Two identical covers close the round column of a wafer robot. A mast rises through the column's top, so they must come off sideways for service.

Heights run from the cover's lower edge, angles from the column's x axis.

1. Below, a ring 266.5 across and 8 high lies flush with the lower edge. It has M3 threads at height 4, at 35 and -135 degrees for this cover.
2. Above, a spigot 266.5 across reaches from 489 to 496, under a rim 274 across. Its M3 threads are at height 492.5, at 35, -50 and -135 degrees.
3. The covers meet at 40 and -140 degrees. Behind the other cover, at 90 degrees, a rib of the column's frame, 10 wide, reaches out to 133.4 from the axis, from the lower edge up to 489.
4. Nothing may stand out past the rim, screw heads apart.
5. Load: a hand leaning on it.
6. The outside is in full view, in a clean room, and is wiped down.
7. 400 a year.

A tube in one piece would have to be lifted over the mast and arm, so each cover is half a cylinder. I laser-cut it flat from 1.5 mm 5052 sheet, holes included, and roll it to 270 mm outside. 5052 rolls without cracking and anodises well; it is polished first, because the surface shows.

The bore is 267 mm, which leaves 0.25 mm all round over ring and spigot. Over the frame's rib it leaves 0.1 mm at most, so the other cover may rest there; the thin sheet gives by that much. The outside stays 2 mm inside the rim. The height is the full 496 mm, so the upper edge closes against the rim.

Each half spans 179.8 degrees, which leaves a seam of about 0.5 mm on either side and keeps the edges from fouling each other. The five holes are 3.8 mm for M3, since rolled sheet never puts a hole exactly where the flat pattern says. Two of the three upper screws and both lower ones sit 5 degrees from a seam and hold the edges down.

The part in FreeCAD (millimetres):

```python
"""Shell. One of two halves, which come off sideways."""

import FreeCAD as App
import Part
from FreeCAD import Vector
from math import cos, radians, sin

WIDE_HOLE = 3.8  # for M3 in rolled and bent covers, and where the hole is deep
SHELL_D, SHELL_T, SHELL_Z = 270, 1.5, 137
SHELL_SEAM, SHELL_GAP, SHELL_EDGE = 40, 0.2, 5  # two halves: where they meet, the gap there and the screws beside it, all in degrees
RING_T = 8
TOP_Z = 626
TOP_SPIGOT = 7
SHELL_LOW_SCREWS = [SHELL_SEAM - SHELL_EDGE, SHELL_SEAM - 180 + SHELL_EDGE]  # of one half
SHELL_TOP_SCREWS = SHELL_LOW_SCREWS + [SHELL_SEAM - 90]


def radial_hole(d, r, z, a):
    direction = Vector(cos(radians(a)), sin(radians(a)), 0)
    start = direction * (r - 2 * SHELL_T) + Vector(0, 0, z)
    return Part.makeCylinder(d / 2, 3 * SHELL_T, start, direction)


SHELL_H = TOP_Z + TOP_SPIGOT - SHELL_Z
SHELL_FROM, SHELL_ARC = SHELL_SEAM - SHELL_GAP / 2, 180 - SHELL_GAP
SHELL_HOLES = [(a, SHELL_H - TOP_SPIGOT / 2) for a in SHELL_TOP_SCREWS] + [(a, RING_T / 2) for a in SHELL_LOW_SCREWS]  # angle, height


def rolled(d, t, height, start, arc):
    """A wall of rolled sheet, clockwise from an angle."""
    corners = [(d / 2 - t, 0), (d / 2, 0), (d / 2, height), (d / 2 - t, height)]
    points = [Vector(x, 0, z) for x, z in corners]
    wall = Part.Face(Part.makePolygon(points + points[:1]))
    wall.rotate(Vector(0, 0, 0), Vector(0, 0, 1), start - arc)
    return wall.revolve(Vector(0, 0, 0), Vector(0, 0, 1), arc)


shell = rolled(SHELL_D, SHELL_T, SHELL_H, SHELL_FROM, SHELL_ARC)
for a, z in SHELL_HOLES:
    shell = shell.cut(radial_hole(WIDE_HOLE, SHELL_D / 2, z, a))

result = shell
Part.show(result)
```
